A laser scanner spins at 330 rpm on top of a robot vacuum. This stationary piece carries its bearing, motor and cover. We need 50,000 a year.

Datum: scanner axis; z = 0 where the piece meets the robot's shell from below.

- Shell bosses: radius 44 at 50°, 140°, 220° and 340°, for 2.9 mm screws.
- Scanner cover: three feet on z = 0, radius 37.2 at 0°, 120° and 240°, for 2.2 mm screws from below.
- Bearing 6804 (bore 20, width 7): z = 1 to 8, held by its inner ring.
- Fixed coil, 16 outside, 12 inside, 7 long: on the axis from z = 0. A turning coil 11 across runs inside it.
- Motor: 24.4 across, 47.5 from the axis at -60°, M2 threads 17 apart, a boss 6 across and 1.2 high round the shaft. Its shaft is 9 long from the motor's face and must end at z = 6.
- Slotted sensor, 4 x 5.8: on z = 0 at radius 21.7, 90°; leads go down.
- The rotor's underside turns at z = 1.
- Belt torque 2 mN m; indoor dust.

Bearing, motor and sensor have to keep their places to each other, so one PC-ABS moulding holds them all. It is a flat plate 3 mm thick, which puts the motor's face at z = -3 and its shaft's end at 6.

Bearing and coil share the axis. Between the 20 mm bore and the 16 mm coil there is room for a hub with a wall of 1.7 to 1.9 mm. The load is small, so that is enough. The seat is 19.9 mm across for its first 2.9 mm and then tapers slightly. The bearing slips on and is bonded, so no press fit strains the thin hub. A shoulder 22.8 mm across touches only the inner ring.

The coil stands on a ledge round a 13 mm hole, through which its leads leave.

A fence 0.7 mm high places the sensor and stays 0.3 below the rotor. The plate's outline wraps the cover's feet and the motor, with four round lugs for the shell screws.

The part in build123d (millimetres):

```python
"""Lidar base. The brief's z = 0 is z = 87 here."""

import math
from build123d import *

DRAFT = 0.6
BOND = 0.1
CLEAR = 3.2
SMALL_CLEAR = 2.5
LIDAR_BASE_Z, LIDAR_SCREW_R, LIDAR_SCREW_ANGLES, CAP_FOOT_R = (84, 87), 44, (50, 140, 220, 340), 37.2
BELT_CENTRES = 47.5
BELT_AIM = -60
LIDAR_BEARING_Z = 88
ROTOR_Z = (95.3, 97.3)


def sin(degrees):
    return math.sin(math.radians(degrees))


def cos(degrees):
    return math.cos(math.radians(degrees))


def polar(radius, degrees, about=(0, 0)):
    return about[0] + radius * cos(degrees), about[1] + radius * sin(degrees)


MOTOR_SCREW = 8.5
LIDAR_MOTOR = polar(BELT_CENTRES, BELT_AIM)
LIDAR_SCREWS = [polar(LIDAR_SCREW_R, a) for a in LIDAR_SCREW_ANGLES]
CAP_FEET = [polar(CAP_FOOT_R, a) for a in (0, 120, 240)]


def outline(*corners):
    """A polygon; a third number rounds that corner."""
    with BuildSketch() as sketch:
        Polygon(*[c[:2] for c in corners], align=None)
        for x, y, radius in (c for c in corners if len(c) > 2):
            fillet(sketch.vertices().sort_by_distance((x, y, 0))[0], radius)
    return sketch.face()


def rect(x0, x1, y0, y1, r=0):
    return outline(*[(x, y, r) if r else (x, y) for x, y in ((x0, y0), (x1, y0), (x1, y1), (x0, y1))])


def disc(d, at=(0, 0)):
    with BuildSketch() as sketch:
        with Locations(at[:2]):
            Circle(d / 2)
    return sketch.face()


def discs(d, points):
    return [disc(d, p) for p in points]


def hull(*circles):
    """The outline drawn tight round circles (x, y, radius), given counter-clockwise."""
    pairs = list(zip(circles, circles[1:] + circles[:1]))
    normals = [math.degrees(math.atan2(b[1] - a[1], b[0] - a[0]) - math.acos((a[2] - b[2]) / math.dist(a[:2], b[:2]))) for a, b in pairs]
    with BuildSketch() as sketch:
        with BuildLine():
            for (a, b), n, after in zip(pairs, normals, normals[1:] + normals[:1]):
                Line(polar(a[2], n, a), polar(b[2], n, b))
                CenterArc(b[:2], b[2], n, (after - n) % 360)
        make_face()
    return sketch.face()


def prism(face, z0, z1, draft=DRAFT):
    """An extrusion from z0 to z1 that narrows by its draft on the way."""
    solid = Solid.extrude(Pos(0, 0, z0) * face, (0, 0, z1 - z0))
    sides = [f for f in solid.faces() if abs(f.normal_at().Z) < 0.5]
    return solid.draft(sides, Plane((0, 0, z0), z_dir=(0, 0, z1 - z0)), draft) if draft else solid


def turned(*profile, at=(0, 0)):
    """A profile (radius, z) revolved about the upright through at."""
    return Pos(*at[:2]) * Solid.revolve(outline(*profile).rotate(Axis.X, 90), 360, Axis.Z)


def pad(faces, z0, z1, draft=DRAFT, mode=Mode.ADD):
    add([prism(f, z0, z1, draft) for f in (faces if isinstance(faces, list) else [faces])], mode=mode)


def pocket(faces, z0, z1, draft=DRAFT):
    pad(faces, z0, z1, draft, Mode.SUBTRACT)


def holes(d, points, z0, z1):
    """Pin holes, which need no draft."""
    pocket(discs(d, points), z0, z1, 0)


INDEX_R = 21.7

z0, z1 = LIDAR_BASE_Z
with BuildPart() as base:
    pad([hull((0, 0, CAP_FOOT_R + 4), (*LIDAR_MOTOR, 15))] + discs(10, LIDAR_SCREWS), z0, z1, 0)
    add(turned((0, z1), (11.6, z1), (11.4, LIDAR_BEARING_Z), (10 - BOND / 2, LIDAR_BEARING_Z), (10 - BOND / 2, LIDAR_BEARING_Z + 2.9), (9.85, LIDAR_BEARING_Z + 6.8), (0, LIDAR_BEARING_Z + 6.8)))  # hub for a 6804 bearing
    pocket(disc(16.1), z1, ROTOR_Z[0], -0.9)
    holes(13, [(0, 0)], z0, z1)
    holes(6.1, [LIDAR_MOTOR], z0, z1)
    holes(2.2, [(LIDAR_MOTOR[0] + k * MOTOR_SCREW, LIDAR_MOTOR[1]) for k in (-1, 1)], z0, z1)
    holes(CLEAR, LIDAR_SCREWS, z0, z1)
    holes(SMALL_CLEAR, CAP_FEET, z0, z1)
    pad(rect(-3.2, 3.2, INDEX_R - 4.1, INDEX_R + 4.1), z1, z1 + 0.7, 0)  # fence round the index sensor
    pocket(rect(-2.05, 2.05, INDEX_R - 2.95, INDEX_R + 2.95), z1, z1 + 1, 0)
    holes(3, [(0, INDEX_R)], z0, z1)

result = base.part
```
